A window cleaning robot blows its fan's air out at both sides of its waist. This grille closes the right-hand window.

Frame: x from the body's middle plane, z above the glass, mm.
- The window is 67 × 18.5 with round ends, centred at y = −2, z = 62, and narrows inward by 0.7° a side.
- The shell's wall is 2 thick. In the middle of the window its outer face curves from about x = 51 at the sill to x = 40 at the lintel. Toward both ends of the window it swings outward, to about x = 62 at mid-height. The grille continues that face.
- Two ribs of the shell, at y = −16 and y = 12, back the grille and are cut to suit it.
- The fan's housing behind reaches x = 37 up to z = 59, then falls from x = 35 at z = 62 to x = 27 at z = 71.
- At least 150 mm² stays open for air, and a 2 mm wire can't enter.
- It is fitted from outside, after the shell is moulded, and spray reaches it.
- 100,000 are needed a year.

The window can only be reached from outside, so the grille pushes in and snaps. Two barbs at the sill and two at the lintel catch about 0.4 mm behind the shell's wall, and the shell's ribs stop it from going further. It has 0.1 mm of play all round and follows the window's taper.

Moulded ABS suits the thin detail and stands the spray. The panel lies back in a pocket and leans 34° from upright, with a curve of 65 mm radius. It has 18 openings, 1.3 mm wide and slanted by 30°, which together leave about 180 mm² open. Their width keeps the 2 mm wire out.

Between the openings stand 17 fins, at least 0.9 mm thick, which hang from the pocket's roof. They are drafted, and set half a pitch aside so that they don't cover the openings. A lip of about 1.7 mm frames the pocket and meets the shell's face.

CAD program (FreeCAD, mm):

```python
"""Right grille."""

import FreeCAD as App
import Part
from FreeCAD import Vector
from math import dist, radians, tan

DRAFT = 0.7
SEAM_Z = 27.5
TOP_Z = 80
CROWN_ACROSS, CROWN_ALONG, CROWN_ENDS = 0.0004, 0.00073, 1.15e-8
OUTLINE = [
    (0, 139, 9, 7, 7, 0.62), (18, 138, 9, 7, 7, 0.62), (35, 133.8, 9, 7, 6.5, 0.62), (48.5, 124, 9, 7, 6, 0.62),
    (57.5, 110.5, 8.5, 7, 6, 0.62), (63, 95, 8.5, 7, 6, 0.62), (66.7, 78, 8.5, 8, 7, 0.62), (69.5, 60, 9, 9, 7.5, 0.62),
    (71.2, 46, 9, 10, 8, 0.62), (70.7, 36, 9.5, 11, 8.5, 0.6), (66.6, 27, 10.5, 15, 9.5, 0.54), (61.4, 18, 14, 24, 12.5, 0.44),
    (59.4, 8, 16.5, 28, 14.5, 0.4), (59, -2, 16.5, 29, 15, 0.4), (59.4, -12, 16.5, 28, 14.5, 0.4), (61.5, -22, 14, 24, 12.5, 0.44),
    (66.5, -30.5, 10.5, 15, 9.5, 0.54), (70.3, -39, 9.5, 10.5, 8, 0.6), (70.8, -49, 9, 9, 7.5, 0.62), (69.6, -65, 9, 8.5, 7, 0.62),
    (67.3, -82, 9, 8, 6.5, 0.62), (63.4, -100, 9, 8, 6, 0.62), (56, -116.5, 9, 8, 6, 0.62), (44, -130, 8.5, 8, 6.5, 0.62),
    (29.5, -137.3, 8.5, 8, 7, 0.62), (15, -139.7, 8, 8, 7.5, 0.62), (0, -140.3, 8, 8, 7.5, 0.62),
]
WAIST_Y = -2
GRILLE, GRILLE_Z, GRILLE_LIP, POCKET_R = (67, 18.5), 62, 1.8, 0.6
LOUVRE_X, LOUVRE_R, LOUVRE_LEAN, LOUVRE_T = 41.5, 65, 0.68, 1.9  # the panel; its thickness is taken along x
SLOTS, SLOT_PITCH, SLOT_W, SLOT_SLANT, SLOT_FIELD, SLOT_Z = 18, 3.5, 1.3, 30, (60, 7.5), 62.2
FIN_X, FIN_R, FIN_T = 40.8, 55, 0.9  # the curve of the fins' upright front edges, and their least thickness
TANK_Z = 48


def rise(length, width, z, root, tip, draft=DRAFT):
    """A slot outline of the waist at x = root, drafted toward tip."""
    reach = (length - width) / 2
    r0 = width / 2
    r1 = r0 - abs(tip - root) * tan(radians(draft))
    y = WAIST_Y - reach
    profile = Part.makePolygon([Vector(root, y, z - r0), Vector(root, y, z + r0), Vector(tip, y, z + r1),
                                Vector(tip, y, z - r1), Vector(root, y, z - r0)])
    solid = Part.Face(profile).extrude(Vector(0, 2 * reach, 0))
    for side in (1, -1):
        y = WAIST_Y + side * reach
        profile = Part.makePolygon([Vector(root, y, z), Vector(root, y, z + r0), Vector(tip, y, z + r1),
                                    Vector(tip, y, z), Vector(root, y, z)])
        solid = solid.fuse(Part.Face(profile).revolve(Vector(0, y, z), Vector(-side, 0, 0), 180))
    return solid.removeSplitter()


STATIONS = [0.0]
for a, b in zip(OUTLINE, OUTLINE[1:]):
    STATIONS.append(STATIONS[-1] + dist(a[:2], b[:2]))


def crown(x, y):
    return TOP_Z - CROWN_ACROSS * x * x - CROWN_ALONG * y * y - CROWN_ENDS * y ** 4


def inward(k, inset, z):
    """The point of row k that lies inset inside the seam's outline, at height z."""
    here = Vector(*OUTLINE[k][:2])
    if 0 < k < len(OUTLINE) - 1:
        before = (here - Vector(*OUTLINE[k - 1][:2])).normalize()
        after = (Vector(*OUTLINE[k + 1][:2]) - here).normalize()
        along = (before + after).normalize()
    else:
        along = Vector(-1 if k else 1, 0, 0)
    return here + Vector(along.y, -along.x, 0) * inset + Vector(0, 0, z)


def flank(k, z):
    return inward(k, (z - SEAM_Z) * tan(radians(OUTLINE[k][2])), z)


def half(point):
    """A curve from end to end through one point of each row, on the right."""
    curve = Part.BSplineCurve()
    curve.interpolate(Points=[point(k) for k in range(len(OUTLINE))], Parameters=STATIONS,
                      InitialTangent=Vector(1, 0, 0), FinalTangent=Vector(-1, 0, 0))
    return Part.Wire([curve.toShape()])


def blend(k):
    """The four control points of the blend from flank to crown in row k."""
    down, over, full = OUTLINE[k][3:]
    corner = flank(k, TOP_Z)
    for _ in range(4):
        corner = flank(k, crown(corner.x, corner.y))
    start = flank(k, corner.z - down)
    end = corner + (inward(k, over, 0) - inward(k, 0, 0))
    end = Vector(end.x, end.y, crown(end.x, end.y))
    return start, start + (corner - start) * full, end + (corner - end) * full, end


def skin():
    """The right side of the body above the seam: leaning flank and blend."""
    blends = [blend(k) for k in range(len(OUTLINE))]

    def foot(k):
        return flank(k, SEAM_Z)

    def bend(t):
        weights = ((1 - t) ** 3, 3 * t * (1 - t) ** 2, 3 * t * t * (1 - t), t ** 3)

        def point(k):
            total = Vector(0, 0, 0)
            for p, w in zip(blends[k], weights):
                total = total + p * w
            return total
        return point

    lower = Part.makeLoft([half(foot), half(bend(0))], False, True)
    upper = Part.makeLoft([half(bend(k / 6)) for k in range(7)], False, False, False, 8)
    side = Part.Compound(lower.Faces + upper.Faces)
    side.sewShape()
    return side


def grille_window(shrink=0.0):
    """The right window of the waist, along x; it narrows inward."""
    return rise(GRILLE[0] - 2 * shrink + 1, GRILLE[1] - 2 * shrink + 1, GRILLE_Z, 90, 25)


def louvre_side(behind):
    """All that lies outside the right grille's curved, leaning panel, or outside a face behind it."""
    foot = Vector(LOUVRE_X + LOUVRE_R - behind + 15 * LOUVRE_LEAN, WAIST_Y, GRILLE_Z - 15)
    circle = Part.Wire([Part.makeCircle(LOUVRE_R, foot)])
    return Part.Face(circle).extrude(Vector(-30 * LOUVRE_LEAN, 0, 30))


def row(shape, count, z):
    """Slanted copies of a shape, spread along the waist at height z."""
    slanted = shape.rotated(Vector(0, 0, 0), Vector(1, 0, 0), SLOT_SLANT)
    return [slanted.translated(Vector(0, WAIST_Y + (i - (count - 1) / 2) * SLOT_PITCH, z)) for i in range(count)]


def fin():
    """One fin along x, thicker toward its root."""
    sections = []
    for x, grow in ((FIN_X + 12, 0), (FIN_X - 12, 24 * tan(radians(DRAFT)))):
        w, h = FIN_T / 2 + grow, 0.6 * GRILLE[1] + grow
        sections.append(Part.makePolygon([Vector(x, -w, -h), Vector(x, w, -h), Vector(x, w, h),
                                          Vector(x, -w, h), Vector(x, -w, -h)]))
    return Part.makeLoft(sections, True, True)


GRILLE_BARBS = [(x, WAIST_Y + s * 8, GRILLE_Z + up * (GRILLE[1] / 2 - drop), up, ramp) for s in (1, -1) for x, up, drop, ramp in ((49.2, -1, 0, 2.2), (37.1, 1, 0.15, 1.6))]


def make_right_grille():
    # The skin divides the window; the grille is the inner piece
    pieces, _ = grille_window(0.1).generalFuse([skin()])
    grille = min(pieces.Solids, key=lambda s: s.CenterOfMass.x)
    grille = grille.common(louvre_side(LOUVRE_T))

    # The pocket, less the deep fins that hang from its roof between the openings
    pocket = grille_window(GRILLE_LIP).common(louvre_side(0)).Solids[0]
    panel = min(pocket.Faces, key=lambda f: f.CenterOfMass.x)
    pocket = pocket.makeFillet(POCKET_R, panel.Edges)
    front = Part.makeCylinder(FIN_R, TOP_Z - TANK_Z, Vector(FIN_X + FIN_R, WAIST_Y, TANK_Z))
    pocket = pocket.cut([f.cut(front) for f in row(fin(), SLOTS - 1, GRILLE_Z)])
    grille = grille.cut(pocket)

    field = rise(SLOT_FIELD[0], SLOT_FIELD[1], SLOT_Z, 70, 30, 0)
    slot = Part.makeBox(40, SLOT_W, GRILLE[1], Vector(30, -SLOT_W / 2, -GRILLE[1] / 2))
    grille = grille.cut([s.common(field) for s in row(slot, SLOTS, SLOT_Z)])

    # Four barbs catch behind the shell's wall
    barbs = []
    for x, y, z, up, ramp in GRILLE_BARBS:
        points = [Vector(x - back, y - 2.5, z + up * high) for back, high in ((ramp, -0.7), (ramp, -0.1), (ramp / 4, 0.4), (0, 0.4), (0, -0.7))]
        barbs.append(Part.Face(Part.makePolygon(points + points[:1])).extrude(Vector(0, 5, 0)))
    return grille.fuse(barbs).removeSplitter()


result = make_right_grille()
Part.show(result)
```
